The outside of a robot's front left climbing arm needs a cream-coloured cover over its hub screws and access holes, which lie within 27 mm of the hub's axis. It rests on a flat plate with 45 mm radius at the hub and 15 mm at the tip, 76.4 mm away. Three screws pass it into the arm: M4 at the hub's centre, M4 at 57 mm along and 14 mm toward the upper edge, and M5 at the tip. The M5 has an 11.8 mm flanged head and clamps the tip axle with 4.5 kN; that force must reach the plate. The cover may stand 6 mm proud, scrapes along walls and rubble, and is made 100 times a year.

Under the M5's flange, 4.5 kN would press plastic with about 50 MPa, more than ABS can hold. So the screws clamp steel sleeves, and the cover only has holes for them: 10.1 mm at the tip and 6.1 mm at the two M4s. The heads overlap these holes by under a millimetre, which is enough to keep the cover on.

It is routed from 5 mm ABS sheet, coloured right through so that scratches don't show another colour. Seats 2 mm deep for the M4 heads and 3 mm deep for the M5 bring the heads down nearly level with the face.

A disc of 40 mm radius hides the hub's screws. From it a tail runs along the upper half of the arm to an eye of 12 mm radius at the tip. The outer edge is rounded by 2 mm so that it slides off what it scrapes.

The model, in FreeCAD:

```python
"""Front left cover."""

import math
import FreeCAD as App
import Part
from FreeCAD import Vector

UP = Vector(0, 0, 1)
DOWN = Vector(0, 0, -1)
PAIR = (-1, 1)


def polar(r, angle, centre=Vector(0, 0, 0)):
    return centre + Vector(r * math.cos(math.radians(angle)), r * math.sin(math.radians(angle)), 0)


def pitch_radius(teeth, pitch):
    return teeth * pitch / (2 * math.pi)


def centres(belt_teeth, large, small, pitch):
    """Distance between two pulleys that a belt of so many teeth fits."""
    r1, r2 = pitch_radius(large, pitch), pitch_radius(small, pitch)
    c = belt_teeth * pitch / 4
    for _ in range(30):
        a = math.asin((r1 - r2) / c)
        c = (belt_teeth * pitch - math.pi * (r1 + r2) - 2 * a * (r1 - r2)) / (2 * math.cos(a))
    return c


T10_PITCH = 10
WHEEL_TEETH, TIP_TEETH = 29, 10
FRONT_BELT_TEETH = 36
FRONT_ARM = centres(FRONT_BELT_TEETH, WHEEL_TEETH, TIP_TEETH, T10_PITCH)  # 76
FRONT_SPACERS = [(57, s * 14) for s in PAIR]
COVER_T, COVER_R, COVER_TIP_R, COVER_STEP, COVER_COVE, COVER_EDGE, COVER_SEAT = 5, 40, 12, -1, 2.2, 2, (8, 2)
COVER_SLEEVE = (6, COVER_T - COVER_SEAT[1], 4.3)  # the screws clamp the plates through these, not through the plastic
TIP_SEAT = (12.2, 3)
TIP_SLEEVE = (10, COVER_T - TIP_SEAT[1], 5.3)


def drill(shape, points, *holes):
    """Cuts holes of each diameter and depth down from the top of the cover."""
    tools = [Part.makeCylinder(d / 2, depth, Vector(x, y, COVER_T), DOWN) for x, y in points for d, depth in holes]
    for tool in tools:
        shape = shape.cut(tool)
    return shape


def cove(centre, r, side, hand):
    """The rounded corner between a circle and the tail's straight edge: its ends on the circle and the edge, and its arc."""
    y = hand * (COVER_STEP - COVER_COVE)
    c = centre + Vector(side * math.sqrt((r + COVER_COVE) ** 2 - y ** 2), y, 0)
    on_circle = centre + (c - centre) * (r / (r + COVER_COVE))
    on_edge = Vector(c.x, hand * COVER_STEP, 0)
    towards = (on_circle - c) + (on_edge - c)
    middle = c + towards * (COVER_COVE / towards.Length)
    return on_circle, on_edge, Part.Arc(on_circle, middle, on_edge)


def cover_outline(length, hand):
    """A disc, and a tail along the upper half of the arm that ends in an eye; hand is the side of y that is up."""
    a, b = Vector(0, 0, 0), Vector(length, 0, 0)
    spread = math.degrees(math.acos((COVER_R - COVER_TIP_R) / length))
    a1, b1 = polar(COVER_R, hand * spread, a), polar(COVER_TIP_R, hand * spread, b)
    a2, a3, disc_cove = cove(a, COVER_R, 1, hand)
    b2, b3, tip_cove = cove(b, COVER_TIP_R, -1, hand)
    curves = [
        Part.Arc(a2, polar(COVER_R, 180, a), a1),
        Part.LineSegment(a1, b1),
        Part.Arc(b1, polar(COVER_TIP_R, 0, b), b2),
        tip_cove,
        Part.LineSegment(b3, a3),
        disc_cove,
    ]
    return Part.Face(Part.Wire([c.toShape() for c in curves]))


def cover_screws(hand):
    """Its small screws: one in the upper spacer and one in the shaft's end."""
    return [FRONT_SPACERS[hand > 0], (0, 0)]


length = FRONT_ARM
hand = -1

part = cover_outline(length, hand).extrude(UP * COVER_T)
part = part.makeFillet(COVER_EDGE, [e for e in part.Edges if abs(e.CenterOfMass.z - COVER_T) < 1e-6])

# Seats for the heads of its screws, and holes for their sleeves
part = drill(part, cover_screws(hand), COVER_SEAT, (COVER_SLEEVE[0] + 0.1, COVER_T))
part = drill(part, [(length, 0)], TIP_SEAT, (TIP_SLEEVE[0] + 0.1, COVER_T))

result = part
Part.show(result)
```
